We need the main frame of a small smoothing plane, 30,000 a year. It slides on the wood and carries everything else. Measure from the toe (x = 0) and the sole face (z = 0).

- The blade is 44.5 mm wide, lies at 45 degrees and meets the sole at x = 64. The gap ahead of it must go from 0.5 to 2.5 mm.
- The blade's support slides 1 mm each way. Its feet are 41 mm wide and stand at z = 14.5 (x = 90 to 120) and z = 2.5 (x = 71 to 78), with a 6 mm groove along the middle. Two M6 screws hold it at x = 98.5, y = ±9.5, entering 7.9 mm.
- Front handle: upright M6 rod at x = 18.5, 9 mm of thread, wood seat at z = 7.5, 31.6 mm across.
- Rear handle: M6 rod through x = 217, z = 15, leaning 26 degrees forward, 9 mm of thread. Wood seat at z = 7, 25 mm wide, x = 157 to 234. A 7.5 mm socket at x = 186 stops it turning.

Both handles are bored 15 mm wide and 10 deep round their rods; the rear bore stands upright at x = 219. Hands push with 150 N. The sole must stay flat within 0.05 mm, in damp shops, and not mark wood.

The sole must be hard, flat and cheap, so I take grey iron, sand cast, stress relieved, then milled and ground. It is 235 mm long and 56 wide, with a 4 mm sole. Bare iron rusts in a damp shop, and rust stains wood. So all but the ground and milled faces is painted, those are oiled before packing. Oil stains wood too, so the user must wipe it off before the first cut, then keep the sole and cheeks waxed.

The mouth is 8 x 46.5 mm, which leaves under 5 mm of sole on each side. The cheeks bridge it. With 150 N above the mouth and the plane resting on its ends, the moment is 150 × 62.5 × 172.5 / 235 = 6.9 N·m; two cheeks 27 mm high and about 4 thick see 7 MPa. A cross rib ahead of the mouth ties them together. The front lip is upright for 1.5 mm, then slopes forward to let shavings out.

The support stands on two milled pads at 14.5 mm and two pockets at 2.5 mm. A 5.9 mm rib left between them guides its groove.

A 7 mm seat is too thin for 9 mm of thread, so 14 mm bosses rise to z = 16 inside the handles. The rear one is milled square to its rod. A 6.5 mm nib stands in the socket.

Grinding leaves the rim of the sole and the outer edges of the cheeks sharp, and they would score wood and cut hands. So they are broken by 0.5 mm afterwards, and the upright corners at toe and heel by up to 1 mm. The front lip of the mouth stays crisp.

The part in CadQuery (millimetres):

```python
"""Body."""

from math import radians, tan
import cadquery as cq

DRAFT, CAST_FILLET = 2, 2
M6 = 6
TAP_LEAD = 1.6  # room beyond a screw's tip, and beyond the tap's
LENGTH, WIDTH, SOLE, WALL = 235, 56, 4, 4.3
TOE_CORNER, HEEL_CORNER, HEEL_SWEEP = 9, 216.5, 27
CHEEK = [(12.5, 11), (27, 12.7), (46, 18.3), (57, 23.2), (70, 31.8), (80, 36.4), (92, 38.6), (108, 34.8),
         (123, 26.7), (140, 19.3), (163, 14), (193, 11.3), (208, 9.8)]
CHEEK_DRAFT, CHEEK_ROUND = 1.5, 1.5
EDGE_BREAK = 0.5  # on the ground edges of sole and cheeks; the lips of the mouth stay crisp
RIB_X, RIB_T, RIB_H = 50, 5.5, 17
MOUTH_FRONT, MOUTH_REAR, MOUTH_W, THROAT_Z = 62.5, 70.5, 46.5, 1.5  # the mouth
SEAT, SEAT_X, SEAT_W = 14.5, (92, 115), 32  # two pads under the frog's screws
TOE_SEAT, TOE_SEAT_X, TOE_PAD_W, TOE_PAD_R = 2.5, (63, 89), 19, 6.5  # two pads sunk in the sole; their round corners lie behind the travel of the frog's toe
GUIDE_W, GUIDE_PLAY, GUIDE_H, GUIDE_X = 6, 0.1, 1.5, 95  # the rib between the pads runs in a groove of the frog and keeps it square
RIB_SIDE = (GUIDE_W - GUIDE_PLAY) / 2
STEP_H, STEP_T, STEP_BLEND = 9, 5, 8
FROG_SCREW_X = 98.5
FROG_SCREW_Y = 9.5
FROG_SCREW_TAP = 10.5
KNOB_X, KNOB_Z, KNOB_SEAT_D = 18.5, 7.5, 33
TOTE_Z, TOTE_PAD_X, TOTE_PAD_W = 7, 155, 29
BOSS_D, BOSS_TOP, TOTE_BOSS_X = 14, 16, 219  # tapped bosses inside knob and tote
NIB_X, NIB_D, NIB_H = 186, 6.5, 4.5  # the nib keeps the tote from turning
ROD_LEAN = 26
ROD_GRIP = 9
KNOB_ROD = cq.Location((KNOB_X, 0, BOSS_TOP))
TOTE_ROD = cq.Location((TOTE_BOSS_X - 2, 0, BOSS_TOP - 1), (0, 1, 0), -ROD_LEAN)
BODY_TAPS = [(cq.Location((FROG_SCREW_X, y, SEAT)), FROG_SCREW_TAP) for y in (-FROG_SCREW_Y, FROG_SCREW_Y)]
BODY_TAPS += [(KNOB_ROD, ROD_GRIP + TAP_LEAD), (TOTE_ROD, ROD_GRIP + TAP_LEAD)]
ON_END = (True, True, False)


def foot_edges(start, end, width):
    """Selects the edges where a pad of this length and width stands on the sole."""
    return cq.selectors.BoxSelector((start - 1, -width / 2 - 1, SOLE - 0.1),
                                    (end + 1, width / 2 + 1, SOLE + 0.1), boundingbox=True)


def channel():
    """Sole and cheeks, too long. The cheeks lean out for draft, the inner edges of their crests are round, and the ground outer edges are broken."""
    crest = cq.Edge.makeSpline([cq.Vector(x, z, 0) for x, z in CHEEK])
    toe, heel = cq.Vector(TOE_CORNER - 3, SOLE - 1, 0), cq.Vector(HEEL_CORNER, SOLE - 1, 0)
    nose = cq.Edge.makeTangentArc(cq.Vector(*CHEEK[0], 0), crest.tangentAt(0) * -1, toe)
    back = cq.Edge.makeTangentArc(cq.Vector(*CHEEK[-1], 0), crest.tangentAt(1), heel)
    profile = cq.Wire.assembleEdges([crest, back, cq.Edge.makeLine(heel, toe), nose])
    plane = (
        cq.Workplane("XZ", origin=(0, WALL - WIDTH / 2, SOLE))
        .transformed(rotate=(CHEEK_DRAFT, 0, 0))
        .center(0, -SOLE)
        .plane
    )
    cheek = cq.Solid.extrudeLinear(cq.Face.makeFromWires(profile), cq.Vector(0, 0, 2 * WALL))
    sole = cq.Workplane(origin=(LENGTH / 2, 0, 0)).box(LENGTH + 2, 2 * WIDTH, SOLE, centered=ON_END)
    return (
        cq.Workplane(obj=cheek.moved(cq.Location(plane)))
        .faces(">Y").edges("not %LINE").fillet(CHEEK_ROUND)
        .mirror("XZ", union=True)
        .union(sole)
        .edges("|X")
        .edges(cq.selectors.BoxSelector((0, -WIDTH / 2, SOLE - 1), (LENGTH, WIDTH / 2, SOLE + 1)))
        .fillet(CHEEK_ROUND)
        .intersect(cq.Workplane(origin=(LENGTH / 2, 0, 0)).box(2 * LENGTH, WIDTH, LENGTH))
        .edges("|X and <Z").chamfer(EDGE_BREAK)
        .faces("<Y or >Y").edges("not(|Z or <Z)").fillet(EDGE_BREAK)
    )


def body_casting():
    """The body before its frog seat, its mouth and the slope of the tote's boss are cut."""
    inside, lean = WIDTH / 2 - WALL, tan(radians(DRAFT))
    top = max(z for x, z in CHEEK) + 2
    edge, wide = WIDTH / 2 - EDGE_BREAK, WIDTH / 2 + 5
    corner = 2 * (wide - edge)  # a slope of 1 in 2 breaks the upright corners at toe and heel
    tail = HEEL_CORNER + WIDTH / 2 * tan(radians(HEEL_SWEEP))
    toe_r = (TOE_CORNER ** 2 + (WIDTH / 2) ** 2) / (2 * TOE_CORNER)
    toe, heel = toe_r - (toe_r ** 2 - edge ** 2) ** 0.5, tail - edge * tan(radians(HEEL_SWEEP))
    body = (
        cq.Workplane()
        .moveTo(toe, edge)
        .threePointArc((0, 0), (toe, -edge))
        .lineTo(toe + corner, -wide)
        .lineTo(heel - corner, -wide)
        .lineTo(heel, -edge)
        .lineTo(tail, 0)
        .lineTo(heel, edge)
        .lineTo(heel - corner, wide)
        .lineTo(toe + corner, wide)
        .close()
        .extrude(top, taper=DRAFT)
        .faces("<Z").edges().chamfer(EDGE_BREAK)
        .intersect(channel())
    )

    # the block that the frog's seat is milled from
    block = (
        cq.Workplane(origin=(sum(SEAT_X) / 2, 0, SOLE - 1))
        .placeSketch(cq.Sketch().rect(SEAT_X[1] - SEAT_X[0], SEAT_W).vertices().fillet(3))
        .extrude(SEAT + GUIDE_H - SOLE + 1, taper=DRAFT)
    )
    body = body.union(block).edges(foot_edges(*SEAT_X, SEAT_W)).fillet(CAST_FILLET)

    # cross rib ahead of the mouth
    foot, head = RIB_T / 2, RIB_T / 2 - lean * (RIB_H - SOLE)
    half = [(foot + 3, SOLE - 1), (foot + 3, SOLE), (foot, SOLE), (head, RIB_H)]
    rib = (
        cq.Workplane("XZ")
        .polyline([(RIB_X + x, z) for x, z in half] + [(RIB_X - x, z) for x, z in half[::-1]])
        .close()
        .extrude(inside + 1, both=True)
        .edges("|Y and >Z").fillet(1.8)
        .edges("|Y")
        .edges(cq.selectors.BoxSelector((RIB_X - foot - 1, -1, SOLE - 0.5), (RIB_X + foot + 1, 1, SOLE + 0.5)))
        .fillet(2)
    )
    body = body.union(rib)

    # the step behind the frog sweeps back into the cheeks
    back = SEAT_X[1] + 1
    step = (
        cq.Workplane(origin=(0, 0, SOLE - 1))
        .moveTo(back - STEP_T, -inside - 2)
        .lineTo(back + STEP_BLEND + 1, -inside - 2)
        .lineTo(back + STEP_BLEND + 1, -inside - 1)
        .lineTo(back + STEP_BLEND, -inside - 1)
        .tangentArcPoint((-STEP_BLEND, STEP_BLEND))
        .lineTo(back, inside + 1 - STEP_BLEND)
        .tangentArcPoint((STEP_BLEND, STEP_BLEND))
        .lineTo(back + STEP_BLEND + 1, inside + 1)
        .lineTo(back + STEP_BLEND + 1, inside + 2)
        .lineTo(back - STEP_T, inside + 2)
        .close()
        .extrude(STEP_H - SOLE + 1, taper=DRAFT)
    )
    body = body.union(step)

    # the throat opens forward for the shaving, and back for the blade
    rise = STEP_H - THROAT_Z
    throat = (
        cq.Workplane("XZ")
        .polyline([(MOUTH_FRONT, THROAT_Z), (MOUTH_REAR, THROAT_Z), (MOUTH_REAR + rise, STEP_H), (MOUTH_FRONT - rise / 2, STEP_H)])
        .close()
        .extrude(MOUTH_W / 2, both=True)
    )
    body = body.cut(throat)

    # seats of knob and tote; the tote's runs out as the round tail
    knob_seat = (
        cq.Workplane(origin=(KNOB_X, 0, SOLE - 1))
        .circle(KNOB_SEAT_D / 2)
        .extrude(KNOB_Z - SOLE + 1, taper=5 * DRAFT)
    )
    body = (
        body.union(knob_seat)
        .edges(foot_edges(KNOB_X - KNOB_SEAT_D / 2, KNOB_X + KNOB_SEAT_D / 2, KNOB_SEAT_D))
        .fillet(CAST_FILLET)
    )
    pad = (
        cq.Workplane(origin=((TOTE_PAD_X + LENGTH) / 2, 0, 0))
        .slot2D(LENGTH - TOTE_PAD_X, TOTE_PAD_W)
        .extrude(TOTE_Z, taper=DRAFT)
        .faces(">Z").edges().fillet(0.8)
        .faces("<Z").edges().chamfer(EDGE_BREAK)
    )
    body = body.union(pad).edges(foot_edges(TOTE_PAD_X, LENGTH, TOTE_PAD_W)).fillet(CAST_FILLET)
    for x, z, d, high in ((KNOB_X, KNOB_Z, BOSS_D, BOSS_TOP), (TOTE_BOSS_X, TOTE_Z, BOSS_D, BOSS_TOP), (NIB_X, TOTE_Z, NIB_D, TOTE_Z + NIB_H)):
        body = body.union(cq.Workplane(origin=(x, 0, z)).circle(d / 2).extrude(high - z, taper=DRAFT))
    return body


def tapped(d, depth):
    """A blind hole with a pitch of 1, down from z = 0: the thread, and the drilled room beyond it."""
    core, end = (d - 1) / 2, depth + TAP_LEAD
    return (
        cq.Workplane("XZ")
        .polyline([(0, 0), (d / 2, 0), (d / 2, -depth), (core, -depth), (core, -end), (0, -end - core * tan(radians(20)))])
        .close()
        .revolve(360, (0, 0, 0), (0, 1, 0))
    )


slope = cq.Workplane().box(BOSS_D + 2, BOSS_D + 2, BOSS_D, centered=ON_END).val().moved(TOTE_ROD)
mouth = (
    cq.Workplane(origin=((MOUTH_FRONT + MOUTH_REAR) / 2, 0, 0))
    .box(MOUTH_REAR - MOUTH_FRONT, MOUTH_W, SOLE, centered=ON_END)
)
toe_seats = (
    cq.Workplane(origin=(sum(TOE_SEAT_X) / 2, 0, TOE_SEAT))
    .pushPoints([(0, side * (RIB_SIDE + TOE_PAD_W / 2)) for side in (-1, 1)])
    .rect(TOE_SEAT_X[1] - TOE_SEAT_X[0], TOE_PAD_W)
    .extrude(SOLE)
    .edges("|Z").fillet(TOE_PAD_R)
)
guide = (
    cq.Workplane(origin=((GUIDE_X + LENGTH) / 2, 0, SEAT))
    .box(LENGTH - GUIDE_X, 2 * RIB_SIDE, GUIDE_H, centered=ON_END)
)
seats = (
    cq.Workplane(origin=(sum(SEAT_X) / 2, 0, SEAT))
    .box(SEAT_X[1] - SEAT_X[0], SEAT_W, GUIDE_H, centered=ON_END)
    .cut(guide)
)

body = body_casting().cut(cq.Workplane(obj=slope)).cut(mouth).cut(toe_seats).cut(seats)
for place, depth in BODY_TAPS:
    body = body.cut(cq.Workplane(obj=tapped(M6, depth).val().moved(place)))

result = body
```
